One gear motor turns both side brushes of a robot vacuum, in opposite directions. This piece sits on its shaft, drives the right brush by a belt and turns a neighbouring wheel that drives the left.

Heights are from the motor's front face. The shaft is 3 mm, 2.5 over its flat, and ends at 10. Screw heads beside it reach 2.9. The neighbour is PA6, on a parallel axis 20 mm away, with 25 teeth of module 0.8 at 3.4 to 5.8 mm; it must turn at the same speed. The belt is round rubber, 2 mm thick, 1.2 N in each strand, and runs at 7.9 mm to a pulley 18 mm across at the belt's middle. One wall stands 14 mm ahead of the shaft's axis, and another 11.8 mm behind it.

The motor makes 200 rpm and the brushes want about 155. Each needs 8 mN m, also when the belt has lost a third of its tension. 100,000 a year.

Equal speeds at 20 mm mean 25 teeth here as well. The brush speed sets the belt's diameter: 18 x 155 / 200 gives 14 mm. Gear and pulley are one acetal moulding, which suits the nylon neighbour.

The belt can pass at most 2 x 1.2 x 9 = 22 mN m at the brush, and about 14 when aged. To come near that it must not slip early, so it lies in a 40 degree vee. That presses the rubber on its flanks 1 / sin 20 = 2.9 times as hard as a flat rim would. Two jaws in the mould form the groove.

The D-shaped bore is 2.94 mm, and 2.44 over the flat, so it presses on the shaft and the flat carries the torque. It has a lead-in below. The gear starts at 3.4 mm, 0.5 above the screw heads. A ring-shaped hollow from the top separates hub and groove and leaves about 1 mm of wall under the groove.

CAD program (CadQuery, mm):

```python
"""Drive pulley. Its D bore takes the N20's 3 mm shaft, 2.5 over the flat. z = 0 is the floor under the robot; the motor's front face lies at z = 38."""

import math
import cadquery as cq

BELT_D = 2
BELT_Z = 45.9
DRIVE_D = 14
VEE = 40
DRIVE_MODULE = 0.8
DRIVE_TEETH = 25
GEAR_Z = 41.4
PULLEY_TOP = 48


def tan(degrees):
    return math.tan(math.radians(degrees))


def polar(radius, degrees):
    return radius * math.cos(math.radians(degrees)), radius * math.sin(math.radians(degrees))


def turned(corners):
    """A profile (r, z) revolved about z."""
    return cq.Workplane("XZ").polyline(corners).close().revolve(360, (0, 0, 0), (0, 1, 0))


def pin(d, z0, z1, draft):
    """A round boss or hole, d across at z0 and narrowing toward z1."""
    tip = d / 2 - abs(z1 - z0) * tan(draft)
    return turned([(0, z0), (d / 2, z0), (tip, z1), (0, z1)])


def gear_outline(module, teeth, z, shift=0.0, phase=0.0, thinner=0.06):
    """Involute teeth of 20 degrees, each thinner by its share of the backlash; a tooth stands at phase."""
    pitch, angle = module * teeth / 2, math.radians(20)
    base, tip, root = pitch * math.cos(angle), pitch + module * (1 + shift), pitch - module * (1.25 - shift)
    involute = lambda a: math.tan(a) - a
    thick = module * (math.pi / 2 + 2 * shift * math.tan(angle)) - thinner
    half = lambda r: math.degrees(thick / 2 / pitch + involute(angle) - involute(math.acos(min(base / r, 1))))
    foot = base
    middle = (foot + tip) / 2
    sketch = cq.Workplane("XY", origin=(0, 0, z))
    for k in range(teeth):
        at = phase + k * 360 / teeth
        start = polar(root, at - half(foot))
        sketch = sketch.lineTo(*start) if k else sketch.moveTo(*start)
        sketch = (
            sketch.lineTo(*polar(foot, at - half(foot)))
            .threePointArc(polar(middle, at - half(middle)), polar(tip, at - half(tip)))
            .lineTo(*polar(tip, at + half(tip)))
            .threePointArc(polar(middle, at + half(middle)), polar(foot, at + half(foot)))
            .lineTo(*polar(root, at + half(foot)))
        )
    return sketch.close()


def groove_corners(d):
    """A pulley's rim from its lower to its upper face. The belt wedges in the vee: it passes 21 mN m new, and 14 when it has lost a third of its tension."""
    r = d / 2
    half = lambda out: BELT_D / 2 / math.cos(math.radians(VEE / 2)) + out * tan(VEE / 2)
    return [
        (r + 1.2, BELT_Z - 2.1),
        (r + 1.2, BELT_Z - half(1.2)),
        (r - 1.3, BELT_Z - half(-1.3)),
        (r - 1.3, BELT_Z + half(-1.3)),
        (r + 1.2, BELT_Z + half(1.2)),
        (r + 1.2, PULLEY_TOP),
    ]


def geared_pulley(phase):
    gear = gear_outline(DRIVE_MODULE, DRIVE_TEETH, GEAR_Z, 0, phase, 0.1).extrude(BELT_Z - 2.1 - GEAR_Z)
    # the two corners at the bottom of the vee are rounded
    rim = (
        turned([(0, BELT_Z - 2.1), *groove_corners(DRIVE_D), (0, PULLEY_TOP)])
        .edges("%CIRCLE")
        .edges(cq.selectors.RadiusNthSelector(0))
        .fillet(0.3)
    )
    return gear.union(rim)


# D bore, its flat at x = -0.97
flat_x = -0.97
flat_y = math.sqrt(1.47**2 - flat_x**2)
bore = (
    cq.Workplane("XY", origin=(0, 0, GEAR_Z))
    .moveTo(flat_x, -flat_y)
    .threePointArc((1.47, 0), (flat_x, flat_y))
    .close()
    .extrude(PULLEY_TOP - GEAR_Z)
)

result = (
    geared_pulley(90)
    .cut(turned([(2.9, PULLEY_TOP), (4.7, PULLEY_TOP), (4.6, GEAR_Z + 1.8), (3, GEAR_Z + 1.8)]))
    .cut(bore)
    .cut(pin(3.5, GEAR_Z, GEAR_Z + 0.8, draft=45))
)
```
